Design the pinion shaft that turns a large open gear sector round a patient's upper arm.

Along the shaft, from the outer face of the first bearing: bearing 0 to 5, belt pulley 6 to 26.4, second bearing 27.5 to 32.5. Both bearings are 688, 8 x 16 x 5. The pulley has an 8 mm bore and one M4 set screw at 9.75. The sector has module 1, 20° and 204 teeth to the full circle, lies from 45.5 to 53.4, and its axis is 112 mm away. It is screwed to a rail whose face is at 45.5 and which reaches out under your teeth: at 40 its edge comes within 5.5 mm of your axis. A fixed plate starts at 55.5.

The joint's peak of 20 N m gives 196 N at the teeth, in both directions, at up to 36 mm/s, for years. The gear is greased lightly and guarded. 100 a year.

The centre distance fixes the count: 2 x 112 - 204 = 20 teeth at module 1. Shaft and gear are one piece of C45, turned and then hobbed. The teeth sit at the very end, and the neck behind them is only 10 mm, well below the 17.5 mm root, so the hob runs out freely. It passes the rail's edge by 0.5 mm, so it can't be thicker.

The teeth reach from 46 to 54.5. They start 0.5 mm clear of the rail's face and stop 1 mm before the plate, and still mesh over 7.4 mm.

Everything from 0 to 32.5 is 8 mm, so both bearings and the pulley go on from one end. The 10 mm shoulder then stops against the second bearing. A 0.5 mm flat from 6 to 14 takes the set screw.

The gear overhangs that bearing by 20 mm. With the radial part the tooth load is 209 N, which bends the 8 mm shaft at 83 N/mm², safe for C45 in reversed bending.

The model, in build123d:

```python
"""Twist pinion, along z: the first bearing's outer face, 0 in the brief, lies at z = 60.5."""

import math
from functools import cache
from build123d import *

TWIST_LIMIT = 90
CASE_BACK = 88
CASE_FLOOR = 65.5
UPPER_ARC = dict(y=95, teeth=204, pinion=20, inner=81, outer=107, bore=86, sector_t=7.94, span=128, screw_r=93, m=5, fitted=(6, 20), ends=(113, 124), limit=TWIST_LIMIT, fixed=(11.8, 24.6), eccentric=(14, 35),
                 room=56.5, guard_screws=(66, 24.5), groove=6)
RAIL_T = 11
PLATE_LEVEL = 21
MODULE = 1
BACKLASH = 0.06
TWIST_PULLEY_Y = 66.5
BEARINGS = {"6805": (25, 37, 7), "6802": (15, 24, 5), "688": (8, 16, 5)}
LEAD_IN = 0.5


def polar(r, angle, centre=(0, 0)):
    return centre[0] + r * math.cos(math.radians(angle)), centre[1] + r * math.sin(math.radians(angle))


HERE = Location()
CARRIAGE_Y = UPPER_ARC["y"] + PLATE_LEVEL
PINION_TEETH = (UPPER_ARC["y"] + RAIL_T + 0.5, CARRIAGE_Y - 1)


def rect(u0, u1, v0, v1, r=0):
    with BuildSketch() as sketch:
        with Locations(((u0 + u1) / 2, (v0 + v1) / 2)):
            RectangleRounded(abs(u1 - u0), abs(v1 - v0), r) if r else Rectangle(abs(u1 - u0), abs(v1 - v0))
    return sketch.sketch


def outline(*corners):
    """A polygon; a third number rounds that corner."""
    with BuildSketch() as sketch:
        Polygon(*[c[:2] for c in corners], align=None)
        for c in corners:
            if len(c) > 2:
                fillet(sketch.vertices().sort_by_distance((*c[:2], 0))[0], c[2])
    return sketch.sketch


def gear_outline(teeth, first, last):
    """Involute teeth of 20 degrees, numbered from the one on +x: their points, anticlockwise."""
    pitch, pressure = MODULE * teeth / 2, math.radians(20)
    base, root, tip = pitch * math.cos(pressure), pitch - 1.25 * MODULE, pitch + MODULE
    involute = lambda a: math.tan(a) - a
    half = lambda r: math.degrees((math.pi * MODULE / 2 - BACKLASH) / (2 * pitch) + involute(pressure) - involute(math.acos(min(1, base / r))))
    radii = [root, base, pitch, pitch + MODULE / 2, tip] if base > root else [root, pitch, tip]
    return [polar(r, 360 * k / teeth + s * half(r)) for k in range(first, last + 1) for s in (-1, 1) for r in radii[::-s]]


def pad(shape, axis, a, b, mode=Mode.ADD, on=HERE):
    """Extrudes a sketch of the other two coordinates from a to b along an axis."""
    low, high = min(a, b), max(a, b)
    plane = {"x": Plane.YZ.offset(low), "y": Plane.XZ.offset(-high), "z": Plane.XY.offset(low)}[axis]
    plane = Plane(on * plane.location)
    extrude([plane * face for face in shape.faces()], high - low, dir=plane.z_dir, mode=mode)


def pocket(shape, axis, a, b, on=HERE):
    pad(shape, axis, a, b, Mode.SUBTRACT, on)


def turned(*profile, mode=Mode.ADD):
    """Revolves a profile of (diameter, z) about z."""
    revolve(Plane.XZ * outline(*[(p[0] / 2, *p[1:]) for p in profile]).face(), Axis.Z, mode=mode)


FLAT = 0.5  # depth of a shaft's flat


def flat(d, z0, z1):
    pocket(rect(-d, d, z0, z1), "x", d / 2 - FLAT, d)


def pinion_profile():
    journal, tip = BEARINGS["688"][0], MODULE * (UPPER_ARC["pinion"] + 2)
    start, shoulder = CASE_FLOOR - BEARINGS["688"][2], CASE_BACK + BEARINGS["688"][2]
    return [(0, start), (journal - 1, start), (journal, start + LEAD_IN), (journal, shoulder), (10, shoulder), (10, PINION_TEETH[0]), (tip, PINION_TEETH[0]), (tip, PINION_TEETH[1]), (0, PINION_TEETH[1])]


@cache
def make_twist_pinion():
    with BuildPart() as pinion:
        turned(*pinion_profile()[:6], (0, PINION_TEETH[0]))
        pad(outline(*gear_outline(UPPER_ARC["pinion"], 0, UPPER_ARC["pinion"] - 1)), "z", *PINION_TEETH)
        flat(8, TWIST_PULLEY_Y, TWIST_PULLEY_Y + 8)
    return pinion.part


result = make_twist_pinion()
```
